Front body of an underwater gripper: it carries the jaws' pivots and seals the drive behind them. Zero is its flange's front face, plus is forward.

- Tube: 28 outside, mouth at −6, M26 × 0.75 from 6.5 to 14 deep, O-ring 24 × 1.5.
- Drive: two bearings 19 across between −22 and −6; before them disc springs 18 across, 4.6 long. Behind, a motor plate with 16 mm flats, from −22, slides 1 forward and must not turn.
- Rod liner: 12 across from 9.5 to 20, then 9.
- Crosshead: 15.8 wide, 10 thick, its corners rounded 2.6, moving between 25.5 and 48.6; it ends on a rubber buffer 4 high with a 4 mm stem, squeezed by 0.6.
- Jaw pivots: bushes 4.5 across at (40, ±16) and (56, ±7); link plates lie outside a 14 mm thickness.
- 80 N square to the link plates at 137.5; 3 bar. 20 a year.

Bearings and rod liner must share one axis, or the rod's seals wear on one side. So this is a turned part, with both seats bored in one chucking. It is 6061-T6, hard anodised; the jaw end is milled afterwards.

From behind, a 19 mm bore takes bearings and springs and ends at −1.4, where the springs sit with 0.2 mm preload. The spigot runs on to −25.5, and a 16.1 slot across its end makes a fork for the motor plate's flats. The slot is 1 mm deeper than the plate needs, which is its travel.

In front a 22 mm neck leads into a flat yoke, 14 thick. A window 16 wide, from 25 to 52, guides the crosshead. The arms beside it are narrowest at the neck, by the window's rounded corners: 5.9 mm each. There 80 N at 112 mm gives about 23 MPa. Round the bush holes at least 1.75 mm remains.

The model, in CadQuery:

```python
"""Grip head."""

import cadquery as cq

SPIGOT = 14
SPIGOT_SEAL = 1.5
SPIGOT_LAND = 5
SPIGOT_THREAD = (7, 12.5)
GROOVE = 2.15
DRIVE_STACK = 16
GRIP_FLANGE, GRIP_FLANGE_T, GRIP_NECK, GRIP_NECK_L = 34, 6, 22, 22
GRIP_THREAD = 26
ROD_BORE = 9.5
GLAND_D = 12
GLAND_FLOOR = 20
GLAND_NOSE = 9
DISC, DISCS, DISC_PRELOAD = (18, 9.2, 0.7, 1.2), 4, 0.2  # disc springs before the nut's bearings, 400 N a mm: outside, inside, thickness and free height
DRIVE_FLOAT, PLATE_FLATS, PLATE_FORK = 1, 16, 3.5  # nut and gear motor slide against them; a fork on the head keeps the motor's plate from turning
YOKE_T, YOKE_HALF, YOKE_END, YOKE_WINDOW = 14, 20, 60, (25, 52, 8)
BUFFER_STEM = 4
CRANK_PIVOT = (40, 16)
LINK_PIVOT = (56, 7)
BUSH_D = 4.5
SIDES = (-1, 1)  # starboard, port


def section(points):
    """Half section of a turned piece from (diameter, length) corners; a third number chamfers that corner."""
    corners = []
    for before, (d, z, *cut), after in zip(points[-1:] + points, points, points[1:] + points[:1]):
        here = cq.Vector(d / 2, z)
        corners += [here + (cq.Vector(p[0] / 2, p[1]) - here).normalized() * cut[0] for p in (before, after)] if cut else [here]
    return cq.Workplane("XZ").polyline([(c.x, c.y) for c in corners]).close()


def spigot(thread, shoulder, way, long=SPIGOT):
    """Corners of a cap's spigot from its shoulder: seal land with an O-ring groove, relief, thread, pilot."""
    land, pilot, (start, end) = thread + 0.3, thread - 0.9, SPIGOT_THREAD
    corners = [(land, 0), *groove(land, cap_seal(thread), SPIGOT_SEAL, GROOVE), (land, SPIGOT_LAND), (thread - 1.4, SPIGOT_LAND), (thread - 1.4, start),
               (thread, start), (thread, end - 0.45), (pilot, end), (pilot, long, 0.5)]
    return [(d, shoulder + way * s, *cut) for d, s, *cut in corners]


def cap_seal(thread):
    """Bore of a screwed cap's O-ring."""
    return thread - 2


def groove(outside, bottom, start, width):
    return [(outside, start), (bottom, start), (bottom, start + width), (outside, start + width)]


def drilled(d, top, deep):
    return cq.Workplane("XY", origin=(0, 0, top)).circle(d / 2).extrude(-deep)


PLAN = cq.Plane(origin=(0, 0, 0), xDir=(0, 0, 1), normal=(0, 1, 0))
GRIP_PLATE = -GRIP_FLANGE_T - DRIVE_STACK
SPRING_SEAT = DISCS * DISC[3] - DISC_PRELOAD - GRIP_FLANGE_T

back, front, half = YOKE_WINDOW
head = section([(GRIP_NECK, GRIP_NECK_L), (GRIP_NECK, 0), (GRIP_FLANGE, 0, 0.8), (GRIP_FLANGE, -GRIP_FLANGE_T, 0.3), *spigot(GRIP_THREAD, -GRIP_FLANGE_T, -1, DRIVE_STACK + PLATE_FORK),
                (19, GRIP_PLATE - PLATE_FORK, 0.3), (19, SPRING_SEAT), (GLAND_D + 1, SPRING_SEAT), (GLAND_D + 1, ROD_BORE - 1), (GLAND_D, ROD_BORE), (GLAND_D, GLAND_FLOOR),
                (0, GLAND_FLOOR), (0, GRIP_NECK_L)]).revolve(360, (0, 0, 0), (0, 1, 0))
fork = (
    cq.Workplane("XY", origin=(0, 0, GRIP_PLATE + DRIVE_FLOAT))
    .rect(PLATE_FLATS + 0.1, GRIP_FLANGE)
    .extrude(-(DRIVE_FLOAT + PLATE_FORK))
)
head = head.cut(fork)  # the fork

side = [(GRIP_NECK_L, GRIP_NECK / 2), (GRIP_NECK_L + 1.5, GRIP_NECK / 2), (CRANK_PIVOT[0] - 7, YOKE_HALF), (CRANK_PIVOT[0] + 5, YOKE_HALF), (YOKE_END, LINK_PIVOT[1] + 4)]
outline = [(x, -y) for x, y in side] + side[::-1]
profile = cq.Sketch().polygon(outline + outline[:1]).vertices("not <X").fillet(3).reset()
yoke = cq.Workplane(PLAN).placeSketch(profile).extrude(YOKE_T / 2, both=True)
window = (
    cq.Workplane(PLAN)
    .center((back + front) / 2, 0)
    .rect(front - back, 2 * half)
    .extrude(YOKE_T, both=True)
    .edges("|Y")
    .fillet(2.6)
)
pivots = (
    cq.Workplane(PLAN)
    .pushPoints([(x, s * y) for x, y in (CRANK_PIVOT, LINK_PIVOT) for s in SIDES])
    .circle(BUSH_D / 2)
    .extrude(YOKE_T, both=True)
)
head = head.union(yoke.cut(window).cut(pivots))

head = head.cut(drilled(GLAND_NOSE + 0.2, back + 1, back))
head = head.cut(drilled(BUFFER_STEM, YOKE_END, YOKE_END - front))

result = head
```
